An air-driven carriage outside a wall pushes empty trays along a lane inside it, and this arm joins the two. Zero is the middle of the carriage's top face, 36 mm wide, with M4 threads 14 mm to each side. The wall stands 24 to 34 mm to the left, with a long slot from -2 to 12 mm in height. Beyond it, rail ribs reach height 1 and fixed lips come down to 16. The nearer rib is 3 mm wide and centred 50 mm to the left, on a rail 20 mm wide whose top is at -1. The waiting tray, from -1 to 9 in height, has its edge 16 mm behind zero (15 at its right end), with a notch 60 mm wide and 4 mm deep centred 139 mm to the left. When parked, the arm presses a damper whose 8 mm head is 25 mm to the right at height 0, facing it 5 mm ahead. Thrust is 100 N over 385 mm; 12 a year.

The arm threads through a low slot and then runs between ribs and lips, so its height changes along the way.

Over the carriage and through the slot it is 7 mm high, with 2 mm free below and 5 above. Inside the lane it rises to lie between heights 4 and 15, 1 mm under the lips. It passes 3 mm over the left edge of the nearer rib, but its underside slopes down to the slot from there, which leaves 1.5 mm above the rib's right edge and 1 mm above the rail's top beside it.

A nose 52 mm wide and 8 mm high reaches 18 mm back into the tray's notch. It waits 2 mm clear of the notch's floor, and its edges are chamfered 1.5 mm. At the other end a tab 10 mm wide goes down to -4 and covers the damper's head.

The arm is 10 mm thick along the push. At the nearer screw hole the full thrust gives 100 x 125 / 106 = 118 MPa, under half the yield of 6061-T6. Only a jam brings that load.

It is milled from a sawn block and anodised.

The model, in CadQuery:

```python
"""Lower arm. Pushes the spent tray by its nose. The model's zero lies 160 mm to the left of the middle of the carriage's top face."""

import cadquery as cq

m4_clear = 4.5
lane_x, lane_w = 21, 210
deck_z, deck_t = 42, 15
deck_top = deck_z + deck_t
far_x = lane_x + lane_w / 2
tray_ys = (-90, 90)
tray_notch = (60, 5)
work_y = 107
tray_front = work_y + tray_ys[1]
rodless_h, rodless_table_y = 24, 14
low_x = 160
low_y = 212
low_arm_t, low_arm_x0, low_arm_x1, low_bar, low_tail, nose = 10, -13, 191, (85, 96), 7, (52, 8)
nose_gap, striker = 2, (10, 4)  # the nose waits clear of the tray, and a tab meets the damper
tray_lead_in = 1.5
corner_r = 3

z0, z1 = (z - deck_top - rodless_h for z in low_bar)
x0, x1 = lane_x - nose[0] / 2, lane_x + nose[0] / 2
tab = low_arm_x1 - striker[0]

outline = [
    (low_arm_x0, z0), (x0, z0), (x0, 0), (x1, 0), (x1, z0), (far_x - 16, z0), (far_x - 12, 0), (tab, 0), (tab, -striker[1]),
    (low_arm_x1, -striker[1]), (low_arm_x1, low_tail), (far_x - 1, low_tail), (far_x - 7, z1), (low_arm_x0, z1),
]
rounded = [cq.Vector(x, 0, z) for x, z in [(x0, z0), (x1, z0), (far_x - 16, z0), (tab, 0), (far_x - 1, low_tail)]]

arm = (
    cq.Workplane("XZ")
    .polyline(outline)
    .close()
    .extrude(low_arm_t / 2, both=True)
    .edges("|Y")
    .filter(lambda e: any((e.Center() - corner).Length < 0.01 for corner in rounded))
    .fillet(corner_r)
)

pusher = (
    cq.Workplane("XZ")
    .moveTo(lane_x, nose[1] / 2)
    .rect(*nose)
    .extrude(low_y - tray_front + tray_notch[1] - nose_gap)
    .faces("<Y")
    .edges()
    .chamfer(tray_lead_in)
)

result = (
    arm.union(pusher)
    .copyWorkplane(cq.Workplane("XY", origin=(low_x, 0, low_tail)))
    .pushPoints([(-rodless_table_y, 0), (rodless_table_y, 0)])
    .hole(m4_clear, low_tail)
)
```
